At each end of a toy's row of three AA cells, one contact joins the outer cell to a wire. Datum: top of the plastic wall it sits on, on the cell's centre line; distances run down and sideways.

- Wall: 1.3 mm thick at the top, edges rounded 0.4 mm; it ends 4.7 mm to one side, but from 8.7 mm down it runs on to the box's side, about 11 mm away.
- Cell axis 6 mm down. One contact meets a 5.1 mm plus pip; the other carries a soldered 5 mm spring.
- Guard ribs on the cell's side leave 7.4 mm of width.
- At one end, the wall's back has a barb 2.6 mm wide, from 4.45 to 6.45 mm down, to hold the contact; at the other, a cover holds it from above.
- A wire is soldered on, without heat reaching the wall.
- Spring force 5 N; current up to 0.47 A.
- 40,000 a year, one design for both ends.

The contact has to spring over a wall, carry current and take solder, which suits phosphor bronze strip 0.2 mm thick, nickel plated. At 40,000 a year it is stamped and bent in a die.

It is a saddle. The cell's leg reaches 9.4 mm down, past the lower edge of both pip and spring, and is 6.6 mm wide, which leaves 0.4 mm to each guard rib. The wall behind it takes the spring's 5 N, so the thin sheet need not be stiff. The back leg is 8 mm long. Its window of 3.2 × 2.6 mm snaps over the barb, and the 1.4 mm bar under the window locks it. Where there is no barb, the window does no harm, so one shape serves both ends.

The solder tag runs sideways from the back leg. Its 1 mm hole is 7 mm from the centre line, about 2 mm past the end of the wall. The joint therefore stands in free air, away from the plastic. That alone does not keep the wall cool, as 2 mm of bronze carries the iron's heat to it within a second. So the wire is soldered on before the contact goes onto the wall.

The part in CadQuery (millimetres):

```python
"""End contact, drawn as it sits on the wall. Off the wall, its back leg is bent 3 degrees further in, so that it grips."""

import cadquery as cq

FENCE_THICK = 1.3
PLATE_THICK, PLATE_WIDE, PLATE_RADIUS = 0.2, 6.6, 0.4
SADDLE_GAP, SADDLE_BACK, SADDLE_FRONT = FENCE_THICK, 8, 9.4
EYELET_WIDE, EYELET_HIGH, EYELET_BAR = 3.2, 2.6, 1.4  # the window in a back leg, and the bar under it
TAG_X, TAG_DROP, TAG_WIDE, TAG_HOLE = 7, 5, 3.2, 1  # an end contact's solder tag stands in free air, past the end of the fence


def saddle_outline():
    """A contact's outline: up the back of the fence, over it, down to the cell, and back along the inside."""
    inside = SADDLE_GAP / 2
    outside = inside + PLATE_THICK
    bend = inside - PLATE_RADIUS
    return (
        cq.Workplane("YZ")
        .moveTo(-outside, -SADDLE_BACK)
        .lineTo(-outside, -PLATE_RADIUS)
        .tangentArcPoint((-bend, PLATE_THICK), relative=False)
        .lineTo(bend, PLATE_THICK)
        .tangentArcPoint((outside, -PLATE_RADIUS), relative=False)
        .lineTo(outside, -SADDLE_FRONT)
        .lineTo(inside, -SADDLE_FRONT)
        .lineTo(inside, -PLATE_RADIUS)
        .tangentArcPoint((bend, 0), relative=False)
        .lineTo(-bend, 0)
        .tangentArcPoint((-inside, -PLATE_RADIUS), relative=False)
        .lineTo(-inside, -SADDLE_BACK)
        .close()
    )


BACK_LEG = cq.Plane.named("XZ", origin=(0, -SADDLE_GAP / 2, 0))


def contact(width):
    eyelet = (
        cq.Workplane(BACK_LEG)
        .moveTo(0, EYELET_BAR - SADDLE_BACK + EYELET_HIGH / 2)
        .rect(EYELET_WIDE, EYELET_HIGH)
        .extrude(PLATE_THICK)
    )
    return saddle_outline().extrude(width / 2, both=True).cut(eyelet)


# solder tag
tag_end = TAG_X + TAG_WIDE / 2
tag = (
    cq.Workplane(BACK_LEG)
    .moveTo((PLATE_WIDE / 2 + tag_end) / 2, -TAG_DROP)
    .rect(tag_end - PLATE_WIDE / 2, TAG_WIDE)
    .moveTo(TAG_X, -TAG_DROP)
    .circle(TAG_HOLE / 2)
    .extrude(PLATE_THICK)
)

result = contact(PLATE_WIDE).union(tag)
```
